Design the end rib of a detachable drone wing, where it meets the fuselage. Datum in mm: y aft from the leading edge along the chord, z up from the chord.

- Section: four-digit aerofoil, chord 238.7, 12% thick, 3.5% camber at 40%, about 2.2 thick at the trailing edge. The skins are 1.0 thick; leave 0.18 inside them.
- Passing through it: a 16 mm carbon spar at y 62, z 7.5, and an 8 mm sleeve at y 152, z 6. They slide on two fuselage tubes, whose fits forgive 0.15 of pitch error.
- An electrical plug, 30 x 12, centred at y 105, z 8.5.
- A foam gasket ring, y 6 to 184, is stuck to its inboard face.
- Worst twist: one rotor at full thrust puts 130 N across the sleeve.
- 300 a year.

What matters here is the distance between the two tubes: if it is wrong, the wing won't slide on. The rib is laser-cut from birch plywood, but the two seats are drilled and reamed afterwards, in the same jig as the fuselage's seats. It holds the pitch within 0.12 mm, inside the 0.15 mm that the fits forgive. The seats are 16.03 and 8.03 mm, close enough to place the tubes while the glue sets.

It is 3 mm thick. The 130 N on the sleeve then presses on 8 x 3 mm, or 5.4 MPa, which plywood takes. I leave out lightening windows, as the plug already takes a 30.3 x 12.3 mm opening.

The outline follows the inside of the skins, less the bond line. It starts 3 mm behind the leading edge and stops 20 mm short of the trailing edge, where the section gets too thin to be worth filling. Around the tubes at least 4.5 mm of wood remains.

The model, in CadQuery:

```python
"""Root rib, laid flat: its x is the brief's y, its y the brief's z, and z = 0 is the middle of the plywood.

In the functions for the section, x is the station along the span."""

import math
import cadquery as cq

SKIN = 1.0
EDGE = 1.0  # each skin's share of a trailing edge
SEAM = 0.095  # half the bond line between two half shells
BOND = 0.18
CUT_PLAY = 0.3
THICK_PLY = 3
ROOT_X, TIP_X, ROOT_CHORD, TE_SWEEP, ROOT_GAP = 90, 1200, 239, 4.9, 0.3
STUB_X = ROOT_X - ROOT_GAP
GASKET_ROOM = 1
ROOT_RIB_X = STUB_X + GASKET_ROOM + THICK_PLY / 2
WING_ROWS = [(x, le, ROOT_CHORD - (x - ROOT_X) * math.tan(math.radians(TE_SWEEP)), thick, camber) for x, le, thick, camber in (
    (ROOT_X, 0, 12, 3.5), (1060, 4, 12, 3.5), (1105, 7, 12, 3.5), (1135, 15, 12, 3.4), (1165, 37, 11.5, 3), (1184, 64, 10, 2), (1195, 96, 8, 1), (TIP_X, 122, 4, 0))]
PLUG_Y = 105
PLUG_Z = 8.5
PLUG_SIZE = (30, 12)
SIDES = (1, -1)  # upper and lower line of the section


def row_at(rows, x):
    """The row at x, on curves through the given rows that never overshoot them."""
    k = max(min(sum(r[0] <= x for r in rows), len(rows) - 1), 1) - 1
    rates = [[(v - u) / (b[0] - a[0]) for u, v in zip(a, b)] for a, b in zip(rows, rows[1:])]
    slopes = [rates[0], *([2 * p * q / (p + q) if p * q > 0 else 0 for p, q in zip(a, b)] for a, b in zip(rates, rates[1:])), rates[-1]]
    h = rows[k + 1][0] - rows[k][0]
    t = (x - rows[k][0]) / h
    return [(1 + 2 * t) * (1 - t) ** 2 * a + t * (1 - t) ** 2 * h * p + t * t * (3 - 2 * t) * b + t * t * (t - 1) * h * q
            for a, b, p, q in zip(rows[k], rows[k + 1], slopes[k], slopes[k + 1])]


def steps(start, end, count):
    return [start + (end - start) * k / count for k in range(count + 1)]


def naca(rows, x, side, wall):
    """Points (y, distance from the chord) on one side of a NACA four-digit section, nose first, to one wall short of the trailing edge."""
    _, le, te, thick, camber = row_at(rows, x)
    points = []
    for turn in steps(0, math.radians(150), 20):
        s = (1 - math.cos(turn)) / (1 - math.cos(math.radians(150)))
        half = 5 * thick * (0.2969 * s ** 0.5 - 0.126 * s - 0.3516 * s ** 2 + 0.2843 * s ** 3 - 0.1036 * s ** 4)
        mean = camber * (s * (0.8 - s) / 0.16 if s < 0.4 else (0.2 + 0.8 * s - s * s) / 0.36)
        blunt = s ** 0.5 * EDGE * (0.3 + 0.7 * s)
        points.append((le + s * (te - wall * s ** 8 - le), (half + side * mean) * (te - le) / 100 + blunt))
    return points


def foil(rows, x, side, wall=0.0):
    """Points (y, z) on the upper (1) or lower (-1) line of a section, wall inside the surface; the wall looks wider where the surface slopes along the span."""
    inboard, points, outboard = (naca(rows, x + k, side, wall) for k in (-0.5, 0, 0.5))
    turns = [math.pi / 2, *(math.atan2(b[1] - a[1], b[0] - a[0]) for a, b in zip(points, points[2:])), 0]
    deeps = [wall * math.hypot(1, (b[0] - a[0]) * math.sin(t) - (b[1] - a[1]) * math.cos(t)) for a, b, t in zip(inboard, outboard, turns)]
    le, nose = points[0][0], deeps[0]
    return [(max(y + nose * math.sin(t), le + nose + (y - le) / 3), side * (SEAM + max(z - deep * math.cos(t), z / 4))) for (y, z), t, deep in zip(points, turns, deeps)]


WING_SEATS = [(62, 7.5, 16.03), (152, 6, 8.03)]  # y, z and diameter for the spar and the sleeve
thickness = THICK_PLY

thin = ROOT_RIB_X + thickness / 2
_, le, te, *_ = row_at(WING_ROWS, thin)
start, end = le + 3, te - 20

upper, lower = (foil(WING_ROWS, thin, side, SKIN + BOND) for side in SIDES)
points = [*lower[:0:-1], (upper[0][0], 0), *upper[1:]]

rib = (
    cq.Workplane("XY", origin=(0, 0, -thickness / 2))
    .spline(points, parameters=list(range(len(points))))
    .close()
    .extrude(thickness)
    .intersect(cq.Workplane("XY").box(end - start, 80, 2 * thickness).translate(((start + end) / 2, 0, 0)))
)

for y, z, d in WING_SEATS:
    rib = rib.cut(cq.Workplane("XY").center(y, z).circle(d / 2).extrude(thickness, both=True))

plug = (
    cq.Workplane("XY")
    .box(PLUG_SIZE[0] + CUT_PLAY, PLUG_SIZE[1] + CUT_PLAY, 2 * thickness)
    .edges("|Z")
    .fillet(2)
    .translate((PLUG_Y, PLUG_Z, 0))
)

result = rib.cut(plug)
```
